A water jet drives this pool robot. The nozzle aims it, and owners turn it by hand. Datum: the shell's seat face on the jet's axis, positive outward.

- Shell: bore 79.6 mm, its back face 3.3 to 4.2 mm behind the datum; recess 83 mm across in front. A groove 2.2 mm deep lets an 8° key swing 90°. Opposite it, five V notches in the bore, 22.5° apart and 40.75 mm from the axis at their tips, mark the settings.
- Pump duct: 52.4 mm bore, ending at -5.5 mm. Little may leak between.
- Flap: a 64 mm disc, 1.8 mm thick, closing on a plane at 27.1 mm. It is cut off straight 22.5 mm from the axis, where a tab 22 mm wide runs to its 4.4 mm hinge eye. Its 2 x 40 mm pin lies 27.8 mm off the axis, at 26.7 mm. It opens 100° and needs a stop.
- Jet: 120 L/min, 2.5 N, to leave 30° off the axis, 70° round from the hinge, anticlockwise seen from outside.
- An 8.6 mm test finger must not pass.
- Removable; sun and chlorine. 60,000 a year.

One ASA moulding does all of this, as screws or a separate grille would add cost to a part made 60,000 times a year.

Four vanes, 1.5 mm wide across the jet and slanted by 30°, turn it. At 9.4 mm pitch they leave 7.9 mm, too little for the test finger. The mould's halves meet in a zigzag between them. The bore is about 47 mm, and its tube reaches 7 mm into the duct with a gap of 0.7 mm, so it turns freely and leaks little.

Two barbs stand 0.6 mm proud of the shell's bore and catch behind it. Windows in front of them leave a springy band, so they can be pressed in from inside to release the nozzle. A spring finger, freed by two slits, carries a V nose. With the nozzle in the middle of the bore it is bent by 0.25 mm in each notch, but the skirt has 0.3 mm of room all round, so the finger pushes the nozzle aside, goes slack and lets it rattle. Before the nozzle is made, the nose must stand 0.3 mm further out, 41.3 mm from the axis; then about 0.25 mm of bend is left. The key stops the swing at both ends.

Lugs carry the flap's pin, with its head sunk, and two small stops catch the open flap. Twenty flutes give wet fingers a grip.

CAD program (build123d, mm):

```python
"""Nozzle."""

import math
from build123d import *

WALL = 2.5
DRAFT = 0.6  # degrees, where a call gives no other
COVE = 1.25
SEAT_COVE = 0.5
PIN_PRESS = 0.006  # the share by which a hole is smaller than the knurled pin that is pressed into it
NOZZLE_L, NOZZLE_R, MOUTH_R, NOZZLE_FLUTES = 29.5, 41, 35.5, 20
SKIRT_R, SKIRT_L, BARB, BARB_Z, BAND_Y = 39.5, 8, 0.9, -4.3, 19
JET_R, JET_TUBE_R, JET_TUBE_L = 24, 25.4, 12.5
VANES, VANE_PITCH, VANE_T, VANE_SLANT, VANE_Z = 4, 9.4, 1.5, 30, (14, 26)  # they slant the jet, and keep fingers from the propeller
VANE_TURN = 70  # degrees from the flap's hinge to the side that the jet is thrown to
KEY_ANGLE = 4
KEY_DEPTH = 1.9
DETENT_R = 41
DETENT_L = 16
DETENT_SLIT = 1.2
FLAP_R, FLAP_T, FLAP_SEAT, FLAP_CHORD, FLAP_TAB = 32, 1.8, 27.1, 22.5, 11
FLAP_PIN_Y, FLAP_PIN_Z, FLAP_PIN_D, FLAP_PIN_L, FLAP_PIN_HEAD = 27.8, 26.7, 2, 40, (3.2, 0.8)
FLAP_EYE_D, FLAP_LUG_Y, FLAP_OPEN = 4.4, 24.4, 100  # open, it lies along the jet
VANE_PLACE = Rot(0, 0, VANE_TURN)
ENDS = (Rot(0, 0, 0), Rot(0, 0, 180))  # as drawn, and half a turn round the axis
CUT = Mode.SUBTRACT


def lean(height, draft=DRAFT):
    return abs(height) * math.tan(math.radians(draft))


def polar(r, angle):
    return r * math.cos(math.radians(angle)), r * math.sin(math.radians(angle))


def outline(plane, *points):
    """A closed sketch through points (u, v), or (u, v, r) for a round corner."""
    face = Face(Wire.make_polygon([Vector(*p[:2]) for p in points]))
    for u, v, r in (p for p in points if len(p) == 3):
        face = face.fillet_2d(r, [min(face.vertices(), key=lambda c: math.hypot(c.X - u, c.Y - v))])
    return plane * face


def turned(*points):
    """A half section (radius, z) revolved about Z."""
    return Solid.revolve(outline(Plane.XZ, *points), 360, Axis.Z)


def along_x(x0, x1, *points):
    """A section (y, z) extruded from x0 to x1."""
    return Solid.extrude(outline(Plane.YZ.offset(x0), *points), (x1 - x0, 0, 0))


def rectangle(xs, ys, z, r=0, inset=0):
    """A level rectangle from xs[0] to xs[1] and ys[0] to ys[1]; a single number is a half size about the middle."""
    (x0, x1), (y0, y1) = (sorted(v) if isinstance(v, tuple) else (-v, v) for v in (xs, ys))
    corners = [(x0 + inset, y0 + inset), (x1 - inset, y0 + inset), (x1 - inset, y1 - inset), (x0 + inset, y1 - inset)]
    return outline(Plane.XY.offset(z), *[(*c, r - inset) if r else c for c in corners])


def block(xs, ys, z0, z1, r=0, draft=DRAFT):
    """A rectangle at z0, drawn to z1 and narrowing by the draft."""
    return Solid.make_loft([rectangle(xs, ys, z0, r).outer_wire(), rectangle(xs, ys, z1, r, lean(z1 - z0, draft)).outer_wire()], ruled=True)


def peg(x, y, d, z0, z1, draft=DRAFT):
    """A round boss or core pin of diameter d at z0, drawn to z1 and narrowing by the draft."""
    plane = Plane((x, y, z0), z_dir=(0, 0, z1 - z0))
    if not draft:
        return Solid.make_cylinder(d / 2, abs(z1 - z0), plane)
    return Solid.make_cone(d / 2, d / 2 - lean(z1 - z0, draft), abs(z1 - z0), plane)


def rod_x(y, z, d, x0, x1):
    return Solid.make_cylinder(d / 2, abs(x1 - x0), Plane((min(x0, x1), y, z), z_dir=(1, 0, 0)))


def pin_hole(d, depth, head_room=0):
    """A hole along Z with a lead-in at z = 0, and with head_room a counterbore that runs out toward -Z."""
    mouth, reach = (head_room / 2, 12) if head_room else (d / 2 + 0.3, 0.2)
    face = [(mouth, 0)] if head_room else []
    return turned((0, -reach), (mouth + lean(reach, 1), -reach), *face, (d / 2 + 0.3, 0), (d / 2, 0.3), (d / 2, depth), (0, depth))


def inward(x, y, z):
    """A frame whose Z runs along X, toward the middle."""
    return Pos(x, y, z) * Rot(0, -math.copysign(90, x), 0)


def both_ends(*shapes):
    return [end * shape for end in ENDS for shape in shapes]


def round_z(count, shape, start=0):
    return [Rot(0, 0, start + 360 * k / count) * shape for k in range(count)]


def detent(shallower=0):
    """The V nose of the spring finger, on the -Y side; the shell's notches have the same shape, but are shallower."""
    def section(z):
        tip = DETENT_R - shallower - lean(z)
        return outline(Plane.XY.offset(z), (-2.6, 2.35 - tip), (-0.25, -tip), (0.25, -tip), (2.6, 2.35 - tip)).outer_wire()

    return Solid.make_loft([section(0), section(-SKIRT_L)], ruled=True)


def vane_edges():
    """The inner and the outer edge (y, z) of each vane; before they are turned, they slant toward +Y."""
    slant = lean(VANE_Z[1] - VANE_Z[0], VANE_SLANT) / 2
    middles = [(k - (VANES - 1) / 2) * VANE_PITCH for k in range(VANES)]
    return [((y - slant, VANE_Z[0]), (y + slant, VANE_Z[1])) for y in middles]


def behind_vanes():
    """The bore up to the vanes, and the wedge that each of them hides."""
    teeth = [(y + side * VANE_T / 2, z) for vane in vane_edges() for (y, z), side in zip(vane, (-1, 1))]
    return VANE_PLACE * along_x(-30, 30, (-30, -JET_TUBE_L - 1), (-30, VANE_Z[0]), *teeth, (teeth[-2][0] + VANE_PITCH, VANE_Z[0]), (30, VANE_Z[0]), (30, -JET_TUBE_L - 1))


def flap_pin_holes():
    """Through the hinge's lugs: the pin enters on the +X side, where its head is sunk."""
    bore = FLAP_PIN_D * (1 - PIN_PRESS)
    return [inward(FLAP_PIN_L / 2, FLAP_PIN_Y, FLAP_PIN_Z) * pin_hole(bore, FLAP_PIN_L / 2 - FLAP_TAB, FLAP_PIN_HEAD[0] + 0.3), rod_x(FLAP_PIN_Y, FLAP_PIN_Z, bore, -FLAP_TAB, -NOZZLE_R)]


def detent_slit():
    return block((-4.3, DETENT_L), (-NOZZLE_R - 20, 6.5 - SKIRT_R), 0.1 - DETENT_SLIT, 0.1, draft=0)


plate, inside, recess_r = FLAP_SEAT - WALL, SKIRT_R - 1.9, FLAP_R + 0.7
pocket_z, past = FLAP_PIN_Z - FLAP_EYE_D / 2 - 0.4, FLAP_OPEN - 90
stop_y = FLAP_PIN_Y + (FLAP_SEAT + FLAP_T - 0.08 - FLAP_PIN_Z) / math.cos(math.radians(past)) + lean(NOZZLE_L - FLAP_PIN_Z, past)
with BuildPart() as nozzle:
    add(turned((NOZZLE_R, 0.1), (NOZZLE_R, 1.3), (MOUTH_R, NOZZLE_L, 1), (recess_r + 0.8, NOZZLE_L), (recess_r + 0.05, NOZZLE_L - 0.8), (recess_r, FLAP_SEAT, SEAT_COVE), (JET_R - 2, FLAP_SEAT), (JET_R - 2, -JET_TUBE_L),
               (JET_TUBE_R - 0.4, -JET_TUBE_L), (JET_TUBE_R, -JET_TUBE_L + 1), (JET_TUBE_R + 0.7, plate, COVE), (MOUTH_R - 1.6, plate, COVE), (inside, 3), (inside + 0.2, -SKIRT_L),
               (SKIRT_R - 0.5, -SKIRT_L), (SKIRT_R - 0.1, -SKIRT_L + 1), (SKIRT_R, 0.1)))
    add(peg(0, 0, 2 * JET_R, -JET_TUBE_L, FLAP_SEAT, 1) & behind_vanes(), mode=CUT)
    add(peg(0, 0, 2 * JET_R - 0.2, FLAP_SEAT, 0, 1) - behind_vanes(), mode=CUT)
    for (y0, z0), (y1, z1) in vane_edges():
        add(VANE_PLACE * along_x(-30, 30, (y0 - VANE_T / 2, z0), (y0 + VANE_T / 2, z0), (y1 + VANE_T / 2, z1), (y1 - VANE_T / 2, z1)) & peg(0, 0, 2 * JET_R + 2, 0, FLAP_SEAT, 0))
    add(both_ends(block((JET_TUBE_R + 5, 50), BAND_Y, BARB_Z, 0.1, draft=0)), mode=CUT)  # windows leave a springy band under each barb
    flute = [Plane.XY.offset(z) * Pos(r + 3.3, 0) * Wire.make_circle(4.2) for z, r in ((-0.1, NOZZLE_R), (NOZZLE_L + 0.1, MOUTH_R + 0.2))]
    add(round_z(NOZZLE_FLUTES, Solid.make_loft(flute, ruled=True), 180 / NOZZLE_FLUTES), mode=CUT)
    barbs = turned((SKIRT_R - 1, BARB_Z), (SKIRT_R + BARB, BARB_Z), (SKIRT_R + BARB, BARB_Z - 0.6), (SKIRT_R - 0.4, -SKIRT_L + 0.5), (SKIRT_R - 1, -SKIRT_L + 0.5))
    add(barbs & block(50, 5, -SKIRT_L, 0, draft=0))  # they catch behind the shell's bore, and are pressed in from inside to let go
    key = outline(Plane.XY.offset(0.1), (0, 0), polar(60, 90 - KEY_ANGLE), polar(60, 90 + KEY_ANGLE))
    add(Solid.extrude(key, (0, 0, -KEY_DEPTH - 0.1)) & turned((SKIRT_R - 1, -5), (NOZZLE_R - 0.1, -5), (NOZZLE_R - 0.1, 1), (SKIRT_R - 1, 1)))  # stop key
    add(detent() & turned((SKIRT_R - 1.5, 0), (DETENT_R + 0.2, 0), (DETENT_R + 0.2, BARB_Z), (SKIRT_R - 0.4, -SKIRT_L + 0.5), (SKIRT_R - 1.5, -SKIRT_L + 0.5)))  # the detent's nose, with its lead-in
    add([detent_slit(), block((-4.3, -3), (-NOZZLE_R, 6.5 - SKIRT_R), 0.1 - DETENT_SLIT, -SKIRT_L - 0.1, draft=-DRAFT)], mode=CUT)  # two slits free its finger
    add(block(30, (FLAP_LUG_Y, 40), FLAP_SEAT, NOZZLE_L, draft=2) & peg(0, 0, 2 * recess_r + 2, FLAP_SEAT, NOZZLE_L, 0))  # hinge lugs
    add(block(FLAP_TAB + 2.2, (JET_R - 4, 40), plate, pocket_z - 1.8, draft=2) & turned((JET_R + 1, 15), (MOUTH_R + 0.5, 15), (MOUTH_R - 1, plate), (JET_R + 1, plate)))
    add(block(FLAP_TAB + 0.25, (FLAP_PIN_Y - FLAP_EYE_D / 2 - 0.4, 40), pocket_z, NOZZLE_L + 1, draft=-DRAFT) & peg(0, 0, 2 * recess_r, pocket_z, NOZZLE_L + 1, -DRAFT), mode=CUT)
    add(block(FLAP_TAB + 0.3, (FLAP_CHORD, FLAP_PIN_Y), FLAP_SEAT, NOZZLE_L + 1, draft=0), mode=CUT)
    add([block((x - 1, x + 1), (stop_y, recess_r + 0.9), NOZZLE_L, pocket_z - 0.1, draft=-DRAFT) for x in (FLAP_TAB / 2, -FLAP_TAB / 2)])  # the open flap leans on these
    add(flap_pin_holes(), mode=CUT)

result = nozzle.part
```
